A vacuum blower stands on the welded steel frame of a palletizing robot and needs something to stand on. It weighs 70 kg, runs at about 2,900 rpm and has a foot of 350 × 210 mm with four M16 bolts on 300 × 160, the 300 running along the rails. Measured from the middle of those bolts, two level rails of 100 mm square tube cross underneath: one from 110 to 210 mm behind, the other from 230 to 330 mm in front. Fitters' hands will meet its edges. We need 200 a year.

The bolts fall in the 340 mm gap between the rails, so nuts can be reached from below and a flat plate will do. I cut it by laser from S235, which welds to the tubes.

Strength hardly matters: 690 N in mid-span gives about 4 MPa at 15 mm. Vibration does. Even if it only rested on the rails, a 15 mm plate would sag just 0.02 mm, which puts its own frequency at 100 Hz or more, twice the blower's 48 Hz.

The plate is 420 × 560 and sits 60 mm forward of the bolts' middle, so it covers both rails and runs 10 mm past each for the weld. Bolt holes are 17.5. The outline has a 0.5 chamfer on both sides. Four 7 mm holes clamp the plate for that cut, and the blower's foot hides them.

The model, in build123d:

```python
"""Blower plate."""

import math
from build123d import *

def corners(across, along, about=(0, 0)):
    return [(about[0] + i * across / 2, about[1] + j * along / 2) for i, j in ((1, 1), (-1, 1), (-1, -1), (1, -1))]


EDGE_BREAK = 0.5  # chamfer of the cut edges that a hand meets
CLEAR = {3: 3.4, 4: 4.5, 5: 5.5, 6: 6.6, 8: 9, 10: 11, 12: 13.5, 16: 17.5, 20: 22}
CLAMP_HOLE = 7  # for the screws that hold the plate on the machine's table
STAND_PLATE = 15
BLOWER_PLATE = (420, 560)
BLOWER_BOLTS = corners(300, 160)
BLOWER_CLAMPS = corners(240, 160)


def belt(wheels):
    """The outline that runs anticlockwise round circles (x, y, r), and hollow past those with r < 0."""
    spans = []
    for (x0, y0, r0), (x1, y1, r1) in zip(wheels, wheels[1:] + wheels[:1]):
        way = math.atan2(y1 - y0, x1 - x0) + math.asin((r0 - r1) / math.hypot(x1 - x0, y1 - y0))
        along, out = Vector(math.cos(way), math.sin(way)), Vector(math.sin(way), -math.cos(way))
        spans.append((Vector(x0, y0) + out * r0, Vector(x1, y1) + out * r1, along))
    edges = []
    for (start, end, along), (after, _, _) in zip(spans, spans[1:] + spans[:1]):
        edges += [Edge.make_line(start, end), Edge.make_tangent_arc(end, along, after)]
    return Face(Wire(edges))


def oblong(size, r, at=(0, 0)):
    return belt([(*p, r) for p in corners(size[0] - 2 * r, size[1] - 2 * r, at)])


def faces_in(part, plane):
    """The faces of a piece that lie in a plane."""
    return [face for face in part.faces().filter_by(plane) if abs(plane.to_local_coords(face.center()).Z) < 0.001]


def open_edges(face, opening):
    """The outline of a face, and then those of its openings from that diameter up."""
    return [face.outer_wire(), *(wire for wire in face.inner_wires() if wire.length > 3 * opening)]


def break_edges(piece, *planes, opening=math.inf):
    """Chamfers the open edges of the faces in these planes."""
    chamfer([edge for plane in planes for face in faces_in(piece.part, plane) for wire in open_edges(face, opening) for edge in wire.edges()], EDGE_BREAK)


def bevelled(profile):
    """A profile (r, z) in which a third number breaks that corner."""
    points = []
    for before, (r, z, *size), after in zip(profile[-1:] + profile[:-1], profile, profile[1:] + profile[:1]):
        for other in (before, after) if size else ():
            share = size[0] / math.dist((r, z), other[:2])
            points.append((r + (other[0] - r) * share, z + (other[1] - z) * share))
        points += [] if size else [(r, z)]
    return points


def turned(profile):
    """The solid that a profile (r, z) sweeps about z."""
    return Solid.revolve(Face(Wire.make_polygon([(r, 0, z) for r, z in bevelled(profile)])), 360, Axis.Z)


def cut(profile, points, z, side, frame):
    """Takes a turned shape away at each point of the face at z, which looks toward side."""
    tool = turned([(r, side * h) for r, h in bevelled(profile)])
    add([frame.location * Pos(*p, z) * tool for p in points], mode=Mode.SUBTRACT)


def drill(points, z, d, depth, side=1, frame=Plane.XY):
    cut([(0, 0), (d / 2, 0), (d / 2, -depth), (0, -depth)], points, z, side, frame)


def plate(outline, thickness, holes=(), openings=()):
    """A flat piece on z = 0; holes are (points, diameter)."""
    with BuildPart() as flat:
        with BuildSketch():
            add(outline)
            for opening in openings:
                add(opening, mode=Mode.SUBTRACT)
            for points, d in holes:
                with Locations(*points):
                    Circle(d / 2, mode=Mode.SUBTRACT)
        extrude(amount=thickness)
    return flat.part


def blower_plate_flat():
    return plate(oblong(BLOWER_PLATE, 15, (0, 60)), STAND_PLATE, [(BLOWER_BOLTS, CLEAR[16])])


with BuildPart() as shelf:
    add(blower_plate_flat())
    drill(BLOWER_CLAMPS, STAND_PLATE, CLAMP_HOLE, STAND_PLATE)
    break_edges(shelf, Plane.XY, Plane.XY.offset(STAND_PLATE))

result = shelf.part
```
